Across the nose of a mower's chassis lies an aluminium channel, open downward, 90 mm wide, 32 mm high and 5 mm thick. Each end needs closing, and must carry a rubber buffer that takes knocks on the mower's flank: 30 mm in diameter, on an M8 stud 10 mm long, its axis centred on the channel's width and 20 mm below its top, with up to 1,400 N pushing inward. Two ends per mower make 600 a year, all exposed to rain and grass.

The load arrives in the middle of an open channel end, so the piece has to bridge the channel's two legs. I use a flat plate of 8 mm 5052 aluminium, cut by laser and welded on.

It measures 102 x 44 mm, which is 6 mm more than the channel on every side, so one fillet weld can run round the outside of the section. The corners have a 10 mm radius.

Taken as a beam between the legs alone, the plate sees 1,400 x 85 / 4 = 29,750 N mm. Beside the hole the section is 36 x 8 mm, which gives 77 MPa, and support from the channel's top lowers that. The weld along the top softens part of this section, but even soft 5052 yields only at about 90 MPa.

The plate also gives the M8 stud 8 mm of thread, and the last 2 mm of the stud stand free inside the channel. The thread is cut after welding.

CAD program (build123d, mm):

```python
"""Side pad. Drawn flat: x runs along the mower from the middle of the channel's width, and y is the height above the ground, with the channel's top at 180. It closes an end of the channel, and carries the buffer that takes a knock on the flank."""

from build123d import *

WELD_LAND = 6
RAIL_Z = 180
BEAM_W = 90
BEAM_H = 32
HORN_T = 8
SIDE_BUFFER_Z = 160


def rounded(corners):
    """A sketch of straight sides through corners (x, y) or (x, y, radius)."""
    with BuildSketch() as sketch:
        Polygon(*[c[:2] for c in corners], align=None)
        for x, y, radius in (c for c in corners if len(c) > 2 and c[2]):
            fillet(sketch.vertices().sort_by_distance((x, y, 0))[0], radius)
    face = sketch.sketch.face()
    return face if face.normal_at().Z > 0 else -face


def flat(face, thickness, *holes):
    """A piece cut from sheet. holes: (diameter, places)."""
    with BuildPart() as part:
        with BuildSketch():
            add(face)
            for d, spots in holes:
                with Locations(*spots):
                    Circle(d / 2, mode=Mode.SUBTRACT)
        extrude(amount=thickness)
    return part.part


def box_outline(x, y0, y1, radius):
    return rounded([(-x, y0, radius), (x, y0, radius), (x, y1, radius), (-x, y1, radius)])


result = flat(box_outline(BEAM_W / 2 + WELD_LAND, RAIL_Z - BEAM_H - WELD_LAND, RAIL_Z + WELD_LAND, 10), HORN_T, (8, [(0, SIDE_BUFFER_Z)]))
```
